This is the fixed, wound half of a small three-phase motor that turns a drone's propeller directly. The magnets run round the outside.

Datum: the shoulder on which the core sits, on the motor's axis.
- Centre tube: 6.47 mm diameter. The shoulder below is 7.4 mm across.
- Motor base 2.3 mm below the datum; the spinning bell's underside 7.5 mm above it.
- Twelve magnets, their inner faces 7.2 mm from the axis, reaching from 0.4 mm below to 6.0 mm above the datum.
- Torque: 12 mN m continuous, 30 mN m for seconds, up to 30,000 rpm.
- Winding: 3,600 rpm/V on a 14.8 V supply.
- Air passes through the motor.
- 4,000 a year.

Twelve magnets are six pole pairs. With nine teeth, 40° apart, each tooth is 240° electrical from the next, so the coils fall evenly into three phases of three. I buy this wound steel core rather than tool it.

The core is 14 mm across, which leaves 0.2 mm to the magnets' faces. It is 5.6 mm high, and the magnets overlap it by 0.4 mm at each end. Its 6.5 mm bore is bonded on the tube.

The teeth are about 1.8 mm wide over their whole length and spread at the tip, leaving slot mouths of 0.8 mm. The coils add about 0.5 mm on each flank and stand 1.1 mm out of the core at both ends. That leaves 1.2 mm to the base and 0.8 mm to the spinning bell.

At 3,600 rpm/V the motor gives 2.65 mN m an ampere, so 12 mN m takes 4.5 A.

The part in FreeCAD (millimetres):

```python
"""Stator, about the motor's axis. Heights are from the floor on which the drone stands: the brief's datum, the shoulder under the core, is at z = 16.5."""

import FreeCAD as App
import Part
from FreeCAD import Vector

TUBE_D = 6.5
STATOR_Z = 16.5
STATOR_H = 5.6
STATOR_D = 14
CAN_Z = (15.2, 24.8)

AXIS = Vector(0, 0, 1)


def polar(shape, count, start=0):
    """Copies of a shape, evenly spaced about the z axis."""
    return [shape.rotated(Vector(0, 0, 0), AXIS, start + i * 360 / count) for i in range(count)]


def make_stator():
    """Nine wound teeth."""
    # turned so that the cylinder's seam falls in a slot
    core = Part.makeCylinder(STATOR_D / 2, STATOR_H, Vector(0, 0, STATOR_Z)).rotated(Vector(0, 0, 0), AXIS, 20)

    outline = [(4.1, -0.5), (6.3, -1.35), (6.4, -0.4), (7.2, -0.4), (7.2, 0.4), (6.4, 0.4), (6.3, 1.35), (4.1, 0.5)]
    points = [Vector(x, y, STATOR_Z) for x, y in outline]
    slot = Part.Face(Part.makePolygon(points + points[:1])).extrude(Vector(0, 0, STATOR_H))
    core = core.cut(polar(slot, 9, 20))

    coil = Part.makeBox(2, 2.8, STATOR_H + 2.2, Vector(4.3, -1.4, STATOR_Z - 1.1))
    # the four edges along x
    coil = coil.makeFillet(1, [e for e in coil.Edges if abs(e.CenterOfMass.x - 5.3) < 0.01])
    stator = core.fuse(polar(coil, 9))

    bore = Part.makeCylinder(TUBE_D / 2, CAN_Z[1] - CAN_Z[0], Vector(0, 0, CAN_Z[0]))
    return stator.cut(bore).removeSplitter()


result = make_stator()
Part.show(result)
```
